The body shell of a 1/10 trail crawler rests at its rear on two posts, held by spring clips. Design the posts.

- Base: a flat plate, the datum. It has 3.4 mm holes 38.5 mm each side of the centreline, open from below, and a 3 mm hole 7 mm from each of these, toward the vehicle's middle.
- Shell: its holes take 6 mm tips directly above the 3.4 mm holes. It sits 91 mm above the plate, on rubber rings 2 mm thick.
- Clips: they need 1.5 mm cross holes, with a choice of heights.
- Load: the shell weighs 0.5 kg. In a roll-over, take all 5 N sideways at the tips.
- Mud, water and rough handling.
- 4,000 pairs a year.

Two separate posts 89 mm tall would each lean on one screw. I join them with an X brace, so a sideways push at the tips becomes push and pull along its bars. The pair is one moulding in PA6-GF30.

Each post is 8 mm thick up to a shoulder at 89 mm, which with the 2 mm ring carries the shell at 91 mm. Above it stands a 6 mm tip, 17 mm long, with four clip holes 3.2 mm apart. The brace is 3.6 mm thick and its bars' centre lines meet the posts at heights of 14 and 80 mm.

A solid 8 mm post would sink as it cools. A groove 2.6 mm wide and 5.5 mm deep leaves walls of about 2.5 mm. It starts 2 mm above the 13 mm deep screw hole. A foot reaches 9.2 mm toward the vehicle's middle to widen the base, and its peg enters the plate's 3 mm hole.

The model, in FreeCAD:

```python
"""Rear posts."""

import math
import FreeCAD as App
import Part
from FreeCAD import Vector

SIDES = (-1, 1)
DRAFT = 1
PIN_DRAFT = 0.6
PILOT = 2.5
REAR_POST_Y = 38.5
POST_D = 8
TIP_D = 6
POST_PEG = 7
REAR_POST_H = 89
REAR_TIP_H = 17
CLIP_HOLE = 1.5
CLIP_PITCH = 3.2
Y = Vector(0, 1, 0)
Z = Vector(0, 0, 1)


def oblong(x0, x1, y0, y1, r, z=0):
    """A rectangular wire with round corners at a height."""
    corners = ((x1 - r, y0 + r, 270), (x1 - r, y1 - r, 0), (x0 + r, y1 - r, 90), (x0 + r, y0 + r, 180))
    arcs = [Part.makeCircle(r, Vector(x, y, z), Z, a, a + 90) for x, y, a in corners]
    edges = []
    for a, b in zip(arcs, arcs[1:] + arcs[:1]):
        edges += [a, Part.makeLine(a.valueAt(a.LastParameter), b.valueAt(b.FirstParameter))]
    return Part.Wire(edges)


def pocket(x0, x1, y0, y1, r, x, depth):
    """A pocket drawn in y, z at x. It goes towards -x and narrows by the draft."""
    inset = depth * math.tan(math.radians(DRAFT))
    mouth = oblong(x0, x1, y0, y1, r)
    floor = oblong(x0 + inset, x1 - inset, y0 + inset, y1 - inset, r - inset, -depth)
    solid = Part.makeLoft([mouth, floor], True, True)
    place = App.Placement(Vector(x, 0, 0), App.Rotation(Vector(1, 1, 1), 120))
    return solid.transformed(place.toMatrix())


def pilot(at, depth, d=PILOT):
    """A cored hole for a thread-forming screw."""
    r = (d + 0.06) / 2
    length = depth + 0.3
    return Part.makeCone(r, r - length * math.tan(math.radians(PIN_DRAFT)), length, at - Z * 0.3)


PEG_HOLE = 3


def post(y, height, tip, holes):
    """A body post with its clip holes, and a foot whose peg keeps it from turning."""
    body = Part.makeCylinder(POST_D / 2, height, Vector(0, y, 0))
    end = Part.makeCylinder(TIP_D / 2, tip, Vector(0, y, height))
    end = end.makeFillet(1, [e for e in end.Edges if e.CenterOfMass.z > height + tip - 0.1])
    foot = Part.makeBox(POST_PEG + 2.2, 5.2, 3, Vector(-POST_PEG - 2.2, y - 2.6, 0))
    peg = Part.makeCylinder((PEG_HOLE - 0.3) / 2, 2.5, Vector(-POST_PEG, y, -2.5))
    clips = [
        Part.makeCylinder(CLIP_HOLE / 2, TIP_D + 1, Vector(0, y - (TIP_D + 1) / 2, height + tip - CLIP_PITCH * (k + 1)), Y)
        for k in range(holes)
    ]
    return body.fuse([end, foot, peg]).removeSplitter().cut(clips)


low, high, wide = 14, 80, 5.3
parts = [post(s * REAR_POST_Y, REAR_POST_H, REAR_TIP_H, 4) for s in SIDES]
for s in SIDES:
    corners = [
        (-s * REAR_POST_Y, low - wide),
        (s * REAR_POST_Y, high - wide),
        (s * REAR_POST_Y, high + wide),
        (-s * REAR_POST_Y, low + wide),
    ]
    brace = Part.makePolygon([Vector(-1.8, y, z) for y, z in corners + corners[:1]])
    parts.append(Part.Face(brace).extrude(Vector(3.6, 0, 0)))
piece = parts[0].fuse(parts[1:]).removeSplitter()

cuts = []
for s in SIDES:
    cuts.append(pilot(Vector(0, s * REAR_POST_Y, 0), 13))
    cuts.append(pocket(s * REAR_POST_Y - 1.3, s * REAR_POST_Y + 1.3, 15, REAR_POST_H - 2.5, 1, POST_D / 2, 5.5))  # cored from behind

result = piece.cut(cuts).removeSplitter()
Part.show(result)
```
